When our pool robot is lifted out, the water in its tub has to run out through the floor; while it works, the pump's suction inside must not draw water in the same way. Design the valve for one drain. The floor is 3 mm thick and lies 30 mm above the pool's bottom. The drain is a pair of windows side by side, 60 x 22 mm over both, with a 3 mm bar between them. Three 4 mm holes for holding the valve lie in a row 8 mm ahead of the windows' front edge, 24 mm apart and centred on the bar. It lives in chlorinated water with sand, and nobody should need a tool to replace it. We need 80,000 a year.

Suction from above can do the closing, so the valve is a plain flap under the floor: water inside pushes it down, and the pump pulls it up against the windows. No spring or hinge pin is needed if the material bends, hence TPE, moulded in one piece.

The sheet is 68 x 39 mm and 1.5 mm thick. It laps the windows by 4 mm at both sides and at the rear, and the bar between them supports its middle against the suction. It bends in the 8 mm between holes and windows.

Three stems of 3.9 mm go up through the holes and end in barbs 5.2 mm wide, 0.6 mm more than the hole on each side. Their tips taper to 2.5 mm, so they start easily and are pushed in by hand. The mould parts in the middle of the sheet's edge, and the soft barbs strip out of it.

CAD program (CadQuery, mm):

```python
"""Drain flap, drawn upside down: its stems point down here, but up through the floor in the robot.

The origin is the middle stem's axis on the face that meets the floor; y runs toward the rear.
"""

import cadquery as cq

WALL = 3
FIT = 0.1
DRAIN = (30, 11)
DRAIN_STEMS = (-24, 0, 24)
FLAP_T = 1.5
SHEET_R = 3
STEM_HOLE, BARB = 4, (5.2, 2.6)  # the flaps are buttoned in by barbed stems


def turned(*profile):
    """A solid of revolution about z through points r, z."""
    return cq.Workplane("XZ").polyline(profile).close().revolve(360, (0, 0, 0), (0, 1, 0))


width = 2 * DRAIN[0] + 8
y0 = -5
y1 = 2 * DRAIN[1] + 12
stems = DRAIN_STEMS
wall = WALL

r, (barb, length) = (STEM_HOLE - FIT) / 2, BARB
part = (
    cq.Workplane("XY")
    .center(0, (y0 + y1) / 2)
    .rect(width, y1 - y0)
    .extrude(FLAP_T)
    .edges("|Z")
    .fillet(SHEET_R)
)
stem = turned((0, 0), (r, 0), (r, -wall), (barb / 2, -wall), (barb / 2, -wall - 0.5), (r - 0.7, -wall - length), (0, -wall - length))
for x in stems:
    part = part.union(stem.translate((x, 0, 0)))

result = part
```
